A 13 kg equipment case rolls on two wheels at one end, tilted by a pull handle at the other. Each wheel needs a housing that fits a bay in the case's underside; 1,000 a year. From the centre of the axle, the bay's ceiling is 36 mm up as far as 21 mm inward, then slopes down to 22 mm up at 35 mm inward, and the bay ends 53 mm inward. It leaves 25 mm to either side of the wheel's middle. Two tapping screws, 3.9 mm, enter the ceiling 2 and 14 mm inward. The wheel is 56 mm across and 31.4 mm wide over its hub, and turns on a fixed 6 mm steel axle, 45 mm long. Off a kerb, one wheel may take the whole weight at 2 g, or 255 N. Expect grit and water.

The load goes from axle to cheeks and up into the bay's ceiling, so the two screws only keep the housing from dropping or sliding out. It is moulded in PA6-GF30 along the axle, with a slide from below for the wheel's well. Its 0.6° of draft leaves the tops of the cheeks about 0.2 mm short of the ceiling, so the middle of the 3.5 mm roof bears first. Should the roof take the whole load, with 128 N on each side 19.4 mm from the middle, it would bend at 128 × 19.4 / (27 × 3.5² / 6) = 45 MPa across the screw holes, under half the strength of damp PA6-GF30.

The axle is pressed into a bore reamed to 5.94 mm. About 6 mm of each cheek carries it, so 128 N gives 128 / (6 × 6.1) = 3.5 MPa. At the axle the well is 32.7 mm wide, 0.6 mm clear of the hub on each side, and it is open below and at the end to let grit out.

Solid cheeks would be over 8 mm thick and would sink. Pockets 6 mm deep turn them into ribs round the axle and along the edges. The end's lower corner is cut back inside the wheel's 28 mm radius, so the case can tilt without scraping. The screws go in through the well before the wheel.

The model, in CadQuery:

```python
"""Wheel housing. The axle lies along y through x = -243, z = 28; inward is +x, and the wheel's middle is at y = 0."""

import math
import cadquery as cq

CASE_WALL = 3.5
AXLE_GRIP = 0.06
WHEEL_X = -243
WHEEL_D = 56
WHEEL_W = 30
AXLE_D = 6
BAY_TOP = 64
HOUSING_HALF = 25
HOUSING_SCREWS = (-241, -229)
SIDES = (-1, 1)


def tan(degrees):
    return math.tan(math.radians(degrees))


def sketch(outline, y, inset=0):
    """A closed outline of corners (x, z) or (x, z, radius), counterclockwise, at y; every side moves in by the inset."""
    corners = []
    for a, b, c in zip(outline[-1:] + outline[:-1], outline, outline[1:] + outline[:1]):
        l1, l2 = math.dist(a[:2], b[:2]), math.dist(b[:2], c[:2])
        n1 = ((a[1] - b[1]) / l1, (b[0] - a[0]) / l1)
        n2 = ((b[1] - c[1]) / l2, (c[0] - b[0]) / l2)
        k = inset / (1 + n1[0] * n2[0] + n1[1] * n2[1])
        corners.append(cq.Vector(b[0] + k * (n1[0] + n2[0]), y, b[1] + k * (n1[1] + n2[1])))
    drawn = cq.Wire.makePolygon(corners, close=True)
    for r in sorted({p[2] for p in outline if len(p) > 2}):
        rounded = [q for p, q in zip(outline, corners) if p[2:] == (r,)]
        vertices = [v for v in drawn.Vertices() if any((v.Center() - q).Length < 1e-3 for q in rounded)]
        drawn = drawn.fillet2D(r - inset, vertices)
    return drawn


def pad(outline, y, amount, taper):
    """Extrudes an outline along y by the amount; it narrows as it goes."""
    wires = [sketch(outline, y), sketch(outline, y + amount, abs(amount) * tan(taper))]
    return cq.Workplane(obj=cq.Solid.makeLoft(wires, True))


def rib(outline, thick, parting, taper=0.6):
    """A moulded rib on both sides of y = 0, thickest at the height of the parting, which is its low end."""
    reach = max(p[1] - parting for p in outline) + 1
    tip = thick / 2 - reach * tan(taper)
    wedge = (
        cq.Workplane("YZ", origin=(-400, 0, 0))
        .polyline([(-thick / 2, parting), (thick / 2, parting), (tip, parting + reach), (-tip, parting + reach)])
        .close()
        .extrude(800)
    )
    return cq.Workplane("XZ").polyline(outline).close().extrude(thick, both=True).intersect(wedge)


def wheel_well():
    """The room for the wheel, open below and toward the end of the case."""
    well = rib([(-275, -5), (-193.4, -5), (-194, 46.2), (-209.7, 46.2), (-223.7, 60.5), (-259.5, 60.5), (-260, 58), (-274, 58)], WHEEL_W + 3.4, -5)
    return well.union(rib([(-213.6, -5), (-193.4, -5), (-194, 46.2), (-213, 46.2)], 2 * HOUSING_HALF - 5.4, -5))


drilled = True

outline = [(-263, BAY_TOP), (-263, 40, 6), (-254, 19, 6), (-238, 6, 6), (-195, 6, 3), (-190.5, 12, 3), (-190.5, 49.7), (-208.3, 49.7), (-222.4, BAY_TOP)]
cells = [[(-259, 49), (-245, 49), (-245, 60), (-259, 60)], [(-242, 49), (-229, 49), (-229, 60), (-242, 60)], [(-226, 37), (-216, 37), (-216, 48.5), (-212, 48.5), (-223.5, 60), (-226, 60)],
         [(-259, 46), (-259, 40), (-252.2, 24.3), (-249, 25.5), (-248.5, 32), (-245, 34.5), (-245, 46)], [(-242, 46), (-242, 35), (-237, 32), (-229, 35), (-229, 46)],
         [(-236, 29.5), (-237.5, 23), (-229, 14), (-229, 32)], [(-226, 10), (-216, 10), (-216, 34), (-226, 34)], [(-250.5, 21.4), (-236.5, 10), (-229.5, 10), (-240, 21.8), (-247, 22.7)]]

housing = pad(outline, 0, HOUSING_HALF, 0.6).union(pad(outline, 0, -HOUSING_HALF, 0.6))
housing = housing.cut(wheel_well())
for s in SIDES:
    for cell in cells:
        housing = housing.cut(pad(cell, s * HOUSING_HALF, -s * 6, 1))
    housing = housing.cut(
        cq.Workplane(
            obj=cq.Solid.makeCone(
                4.5, 4.5 - 2.5 * tan(2), 2.5,
                cq.Vector(WHEEL_X, s * HOUSING_HALF, WHEEL_D / 2), cq.Vector(0, -s, 0),
            )
        )
    )
screws = (
    cq.Workplane("XY", origin=(0, 0, BAY_TOP))
    .pushPoints([(x, 0) for x in HOUSING_SCREWS])
    .circle(4.3 / 2)
    .extrude(-CASE_WALL)
)
axle = (
    cq.Workplane("XZ", origin=(WHEEL_X, 0, WHEEL_D / 2))
    .circle((AXLE_D - (AXLE_GRIP if drilled else 0.4)) / 2)
    .extrude(HOUSING_HALF, both=True)
)
housing = housing.cut(screws).cut(axle)

result = housing
```
